Design the cushion round the edge of a robot's elbow cover, where the forearm side swings past the upper arm.

Datums: the elbow axis, with z along the link away from the upper arm, and x out from the arm's middle plane. The plastic shell beneath has a round nose about the elbow axis: radius 66 mm at x 3, 61 at x 60. Behind the nose its neck is 43 mm to each side at z 72 and 50 at z 108. At the nose it reaches x 93 or so, and on the neck x 81 at z 72 and x 61 at z 108; there another cushion, 6 mm thick, takes over.

The upper arm's hollow edge lies 78 mm from the elbow axis on its centreline, and 34 mm to each side it comes in to 72 mm, measured along the upper arm. The link swings 115° each way at 120°/s and must not rub. Two M2.5 button screws, heads 4.75 mm wide, clamp the shell at x 12, z 108, one on each side and square to the neck, and must stay reachable. Hands will touch this part. Dry rooms. 150 a year.

From the shell at 66 mm to the hollow edge at 78 there are 12 mm. Five go to foam, so the nose is 71 mm in radius, and 7 mm of air remains for the swing. Since the nose is round about the elbow axis, that gap stays the same until the neck comes round. At 115° the neck comes closest to the hollow edge. With 5 mm of foam the gap there would be about 0.7 mm, and this band and the upper arm's edge can each come out 0.5 mm full, so they could rub by 0.3 mm. The foam is therefore 4 mm thick on both sides of the neck from z 50 to 75, and swells back to 5 mm over the next 20 mm each way. That makes the gap 1.7 mm, and leaves 0.7 mm at worst.

The neck also shuts on any finger in the bend, which would need 25 mm, and foam alone doesn't make that safe. Before the arm works beside people, its controller must keep the push there below 140 N, the limit for fingers in ISO/TS 15066.

The band follows the nose and both sides of the neck in one piece, so there is no butt joint where links pass. Its outline narrows with x, as the shell does, with 1° of draft on top. A shut two-part tool then opens along the elbow axis, and the foam comes out with its own closed skin.

The edge next to the middle plane has a 2 mm round, as it faces the neighbouring link and is the first thing a finger finds. Two 5 mm holes pass the screw heads down to the shell. They lie across the way the tool opens, so a fixed pin on its core forms each, and the soft band is sprung off both. The screws thus clamp plastic, not foam, and the cover comes off without lifting the band.

The part in CadQuery (millimetres):

```python
"""Elbow lobe band."""

import math
import cadquery as cq

ELBOW_LINK = 171  # elbow to the seam of axis 4
PAD_END = 5
LOBE_GAP, SEAM_GAP = 3, 3.5  # middle plane to a lobe; each side of a roll seam
LOBE_EDGE, DRAFT = 2, 1  # the round on a lobe's edge; degrees
LOBE_SECTIONS = ((0, 0), (57, 0.48), (114, 1.25))  # across a lobe, and how far its outline has gone from inner to outer
COVER_SCREW_X = 12
COVER_SCREW_HOLE = 5  # in a band
THIN_NECK = dict(by=1, z=(50, 75), fade=20)  # the band is thinner where the upper arm's edge comes closest; fade: back to full thickness, each way
ELBOW_SKIN = dict(
    end=ELBOW_LINK - SEAM_GAP, band=5, screw=106,
    vase=[(-90, 78), (-62, 97), (-35, 108), (0, 112), (37, 108), (70, 98), (104, 85), (137, 77), (152, 75)],
    inner=(71, [(36, 61), (72, 48), (108, 55), (134, 73), (144, 95)]), outer=(62, [(32, 55), (70, 47), (106, 53), (134, 73), (144, 95)]))


def polar(radius, degrees):
    return radius * math.cos(math.radians(degrees)), radius * math.sin(math.radians(degrees))


def thinned(z):
    """How much thinner the band is at that height."""
    low, high = THIN_NECK["z"]
    t = min(max(1 - max(low - z, z - high) / THIN_NECK["fade"], 0), 1)
    return THIN_NECK["by"] * t * t * (3 - 2 * t)


def beside(curve, inset, count, thin=False):
    """Evenly spaced points that lie inset to the left of a flat curve, and deeper along a thin neck."""
    points = []
    for k in range(count + 1):
        p, t = curve.positionAt(k / count), curve.tangentAt(k / count)
        d = inset + thin * thinned(p.y)
        points.append((p.x - d * t.y, p.y + d * t.x))
    return points


def vase(rows, end, edge=PAD_END):
    """A body of revolution about z through rows, with a round edge at its end."""
    neck = rows[-1][1] - (rows[-2][1] - rows[-1][1]) * (end - edge - rows[-1][0]) / (rows[-1][0] - rows[-2][0]) / 2
    curve = cq.Edge.makeSpline([cq.Vector(r, z) for z, r in (*rows, (end - edge, round(neck)))])
    points = beside(curve, 0, 18)
    r, z = points[-1]
    return (
        cq.Workplane("XZ")
        .spline(points, parameters=list(range(len(points))))
        .threePointArc((r - edge * (1 - math.sqrt(0.5)), z + edge * math.sqrt(0.5)), (r - edge, end))
        .lineTo(0, end)
        .lineTo(0, points[0][1])
        .close()
        .revolve(360, (0, 0, 0), (0, 1, 0))
        .rotate((0, 0, 0), (0, 0, 1), 180)
    )


def across(half):
    """The curve through (z, half width), on both sides."""
    return cq.Edge.makeSpline([cq.Vector(-w, z) for z, w in half[:0:-1]] + [cq.Vector(w, z) for z, w in half])


def keyhole(half, x, inset, thin=False):
    """That curve as an outline across x, closed beyond the vase."""
    points, far = beside(across(half), inset, 44, thin), 130 - inset
    return (
        cq.Workplane("YZ", origin=(x, 0, 0))
        .spline(points, parameters=list(range(len(points))))
        .lineTo(far, 2 * far)
        .lineTo(-far, 2 * far)
        .close()
        .val()
    )


def drafted(depth):
    return depth * math.tan(math.radians(DRAFT))


def between(rows, at):
    (a, low), (b, high) = next(pair for pair in zip(rows, rows[1:]) if pair[1][0] >= at or pair[1] == rows[-1])
    return low + (high - low) * (at - a) / (b - a)


def lobe_rows(skin, x):
    """A lobe's outline, that far from its inner face."""
    inner, outer = (
        [(-z, w) for z, w in (polar(radius, a) for a in (0, 30, 60, 90))] + neck
        for radius, neck in (skin["inner"], skin["outer"])
    )
    t = between(LOBE_SECTIONS, x)
    return [(a + (c - a) * t, b + (d - b) * t) for (a, b), (c, d) in zip(inner, outer)]


def lobe_key(skin, inset):
    start = LOBE_GAP - bool(inset)
    key = cq.Workplane(obj=cq.Solid.makeLoft([
        keyhole(lobe_rows(skin, x), start + x, inset + drafted(x), not inset) for x, _ in LOBE_SECTIONS
    ]))  # only the foam's outside is thinned
    if inset:
        return key
    return key.faces("<X").edges().filter(lambda e: e.Length() > 300).fillet(LOBE_EDGE)


skin = ELBOW_SKIN

outside = vase(skin["vase"], skin["end"])
room = lobe_key(skin, skin["band"])
band = outside.intersect(lobe_key(skin, 0)).cut(room)

# both screw holes, looking square out of the lobe's neck
curve = across(lobe_rows(skin, COVER_SCREW_X - LOBE_GAP))
spot = min((curve.positionAt(k / 1000) for k in range(500, 1000)), key=lambda p: abs(p.y - skin["screw"]))
y, z = spot.x, spot.y
out = room.faces("<Z").val().normalAt(cq.Vector(COVER_SCREW_X, y, z))
for s in (-1, 1):
    seat = cq.Plane(origin=(COVER_SCREW_X, s * y, z), normal=(out.x, s * out.y, out.z))
    band = band.cut(cq.Workplane(seat).circle(COVER_SCREW_HOLE / 2).extrude(2 * skin["band"], both=True))

result = band
```
